When a pool robot's pump stops, dirt must not fall back out through the intake slots. Design the one-way closure for one slot.

- The slot's mouth is 120 × 22 mm, with a flat rim 2.5 mm wide all round.
- Three screw bosses for 2.9 mm screws stand level with the rim, in a line parallel to the slot and 19 mm from its centreline, at −50, 0 and +50 mm along it.
- A steel strip, 114 × 9 mm, is screwed down on that line and clamps the part.
- Beyond the slot, a wall stands 36.6 mm from the screw line.
- In use, 10 m³/h rises through the slot at about 1.07 m/s and must open the part wide.
- It must close by itself in still water.
- Chlorinated or salt water, 10 to 35 °C; 12,000 a year.

A flat rubber sheet, clamped along one edge, is hinge and seal in one. EPDM stands chlorinated water, and a steel-rule die cuts outline and holes in one stroke.

The flap is 130 × 40 mm with 4 mm corners. It laps the slot by 5 mm at the ends and 4.5 mm at the free edge, so it covers the rim completely. The free edge ends 34.5 mm from the screw line, 2 mm short of the wall. Three 3.4 mm holes lie 5.5 mm from the clamped edge.

Thickness decides whether it opens. The flow's 570 Pa on the slot gives about 1.5 N, which acts 14.5 mm from the strip's edge: 22 N·mm. Rubber 1.5 mm thick, with a modulus of 4 MPa, bends wide open under that. At 3 mm it would be eight times as stiff and only lift a little. In still water its own spring and slight weight lay it back on the rim.

CAD program (CadQuery, mm):

```python
"""Intake flap. Its screws lie on x; it covers the intake toward +y."""

import cadquery as cq

FLAP_T = 1.5
FLAP_SCREWS = (-50, 0, 50)
FLAP_L, FLAP_W, FLAP_R, FLAP_EDGE, FLAP_HOLE = 130, 40, 4, 5.5, 3.4

flap = (
    cq.Workplane("XY")
    .center(0, FLAP_W / 2 - FLAP_EDGE)
    .rect(FLAP_L, FLAP_W)
    .extrude(FLAP_T)
    .edges("|Z")
    .fillet(FLAP_R)
)
flap = flap.cut(
    cq.Workplane("XY")
    .pushPoints([(x, 0) for x in FLAP_SCREWS])
    .circle(FLAP_HOLE / 2)
    .extrude(FLAP_T)
)

result = flap
```
